A robot's gripper needs a replaceable gripping face on each of its two steel fingers. Distances run along the finger from its hinge pin.

The finger's flat is 64 mm wide. Below 14 mm it is slotted for the links. At 110 mm a tip begins that stands 6 mm proud of the flat, and the gripping face should be level with it. Two M5 screws come from behind through a 7 mm wall, at 41 and 81 mm, and are 12 mm long.

Each jaw closes with at least 1.7 kN. Between them they hold 100 kg, mostly hanging along the fingers: steel pipe, drum rims, concrete. The faces must not wear smooth or rust under hosing. Ten a year.

Each pad has to hold 490 N with 1.7 kN of pressure, a friction coefficient of 0.29. Smooth wet steel may not give that, so the face needs teeth that bite.

I mill the pad from 420 stainless and harden it, which keeps the teeth sharp against steel and concrete and resists rust. It is 6 mm thick, level with the fingertip, and runs from 15 to 108 mm, nearly the whole unslotted length.

The teeth are left between V-grooves at 4 mm pitch, 1.9 mm deep, cut with a 90° chamfer mill. 23 grooves run across the finger, so their ridges resist a load sliding off its end. With these alone, a load that slides sideways would meet only plain friction. With the gripper held level, 100 kg can pull that way too and needs the same 0.29, which smooth wet steel may not give. So 15 more grooves run along the finger, of the same depth and pitch and centred on the pad's width, and turn the ridges into points that bite both ways.

The M5 threads are cut in the pad itself. The screws reach 5 mm into it and end 1 mm behind the tooth tips, so they never touch the load.

The model, in build123d:

```python
"""Jaw pad. Its hardened teeth bite into the load."""

import math
from dataclasses import dataclass, field, replace
from build123d import *

PITCH = {3: 0.5, 4: 0.7, 5: 0.8, 6: 1.0, 8: 1.25, 10: 1.5}
CAP, BUTTON, SUNK, HEX, SET = "ISO4762", "ISO7380", "ISO10642", "ISO4017", "ISO4026"
SCREW_NAMES = {CAP: "Cap screw", BUTTON: "Button screw", SUNK: "Countersunk screw", HEX: "Hexagon bolt", SET: "Set screw"}
WAYS = {"+X": (1, 0, 0), "-X": (-1, 0, 0), "+Y": (0, 1, 0), "-Y": (0, -1, 0), "+Z": (0, 0, 1), "-Z": (0, 0, -1)}


def spot(axis, at, height):
    u, v = at
    return Vector({"X": (height, u, v), "Y": (u, height, v), "Z": (u, v, height)}[axis])


def facing(way, height=0, at=(0, 0), turn=0):
    """A place whose own z looks along way."""
    across = "+Y" if way[1] == "X" else "-X" if way == "+Y" else "+X"
    return Plane(spot(way[1], at, height), x_dir=WAYS[across], z_dir=WAYS[way]).location * Rot(0, 0, turn)


@dataclass
class Screws:
    """A set of like screws: their heads look along way and bear at seat, and they clamp the thickness grip."""
    kind: str
    d: int
    length: int
    way: str
    seat: float
    points: list
    grip: float
    strong: bool = False
    locked: bool = True
    frame: Location = field(default_factory=Location)

    def at(self, place):
        return replace(self, frame=place * self.frame)

    @property
    def places(self):
        return [self.frame * facing(self.way, self.seat, p) for p in self.points]

    @property
    def name(self):
        grade = " 12.9" if self.kind == CAP else " 10.9"
        return f"{SCREW_NAMES[self.kind]} M{self.d}x{self.length}" + grade * self.high_tensile + ", thread lock" * self.locked

    @property
    def high_tensile(self):
        """Such screws are coated with zinc flake; all others are stainless A2-70."""
        return self.strong or self.kind == CAP and self.d >= 8


PALM_Y = 27
PLATE_T = 5
FINGER_FLOOR = -8
PAD_X, PAD_Z, PAD_TOOTH_H, PAD_GROOVES = (-21, -15), (15, 108), 1.9, [17.5 + 4 * k for k in range(23)]
PAD_LONG_GROOVES = [4 * k for k in range(-7, 8)]  # along the finger, so that the teeth bite sideways too
PAD_SCREWS = Screws(BUTTON, 5, 12, "+X", FINGER_FLOOR, [(0, 41), (0, 81)], 7)


def outline(points):
    """A face from corners; a third number rounds that corner."""
    edges, ends = [], []
    for before, here, after in zip([points[-1], *points], points, [*points[1:], points[0]]):
        p = Vector(*here[:2])
        if len(here) < 3:
            ends.append((p, p))
            continue
        a, b = (Vector(*before[:2]) - p).normalized(), (Vector(*after[:2]) - p).normalized()
        half = math.acos(a.dot(b)) / 2
        leg = here[2] / math.tan(half)
        ends.append((p + a * leg, p + b * leg))
        edges.append(Edge.make_three_point_arc(p + a * leg, p + (a + b).normalized() * here[2] * (1 / math.sin(half) - 1), p + b * leg))
    edges += [Edge.make_line(a[1], b[0]) for a, b in zip(ends, [*ends[1:], ends[0]]) if (a[1] - b[0]).length > 1e-6]
    return upward(edges)


def upward(edges):
    face = Face(Wire.combine(edges, 1e-5)[0])
    return face if face.normal_at().Z > 0 else -face


def oblong(u0, u1, v0, v1, radius=0):
    return outline([(u, v, radius) if radius else (u, v) for u, v in ((u0, v0), (u1, v0), (u1, v1), (u0, v1))])


def pad(sketch, axis, start, end, mode=Mode.ADD):
    plane = {"X": Plane.YZ, "Y": Plane.XZ, "Z": Plane.XY}[axis]
    extrude(Pos(spot(axis, (0, 0), start)) * plane.location * sketch, end - start, dir=WAYS["+" + axis], mode=mode)


def section(profile):
    """Half the section of a turned profile, with its chamfers."""
    points = []
    for before, here, after in zip([profile[-1], *profile], profile, [*profile[1:], profile[0]]):
        p = Vector(here[0], 0, here[1])
        points += [p + (Vector(q[0], 0, q[1]) - p).normalized() * here[2] for q in (before, after)] if len(here) > 2 else [p]
    return Face(Wire.make_polygon(points))


def sleeve(inner, outer, start, end, chamfer=0):
    """The profile of a plain ring or, with no bore, a plain pin."""
    edge = (chamfer,) if chamfer else ()
    return [(inner, start), (outer, start, *edge), (outer, end, *edge), (inner, end)]


def holes(profile, places):
    with Locations(*places):
        add(Solid.revolve(section(profile), 360, Axis.Z), mode=Mode.SUBTRACT)


def tapped(screws, through=0):
    """Tapped holes for a set of screws: through a wall of that thickness, or blind with room for the tap."""
    r, pitch, top = screws.d / 2, PITCH[screws.d], -screws.grip
    end = -screws.length - 2 * pitch
    blind = [(0, top), (r, top), (r, end), (r - pitch / 2, end), (r - pitch / 2, end - 2 * pitch), (0, end - 2 * pitch - 0.36 * (r - pitch / 2))]
    holes(sleeve(0, r, top - through, top) if through else blind, screws.places)


wide, groove = PALM_Y + PLATE_T, outline([(0, -PAD_TOOTH_H), (PAD_TOOTH_H, 0), (0, PAD_TOOTH_H)])
with BuildPart() as jaw:
    pad(oblong(*PAD_X, *PAD_Z) - [Pos(PAD_X[0], z) * groove for z in PAD_GROOVES], "Y", -wide, wide)
    pad(Sketch([Pos(PAD_X[0], y) * groove for y in PAD_LONG_GROOVES]), "Z", *PAD_Z, Mode.SUBTRACT)
    tapped(PAD_SCREWS, PAD_X[1] - PAD_X[0])

result = jaw.part
```
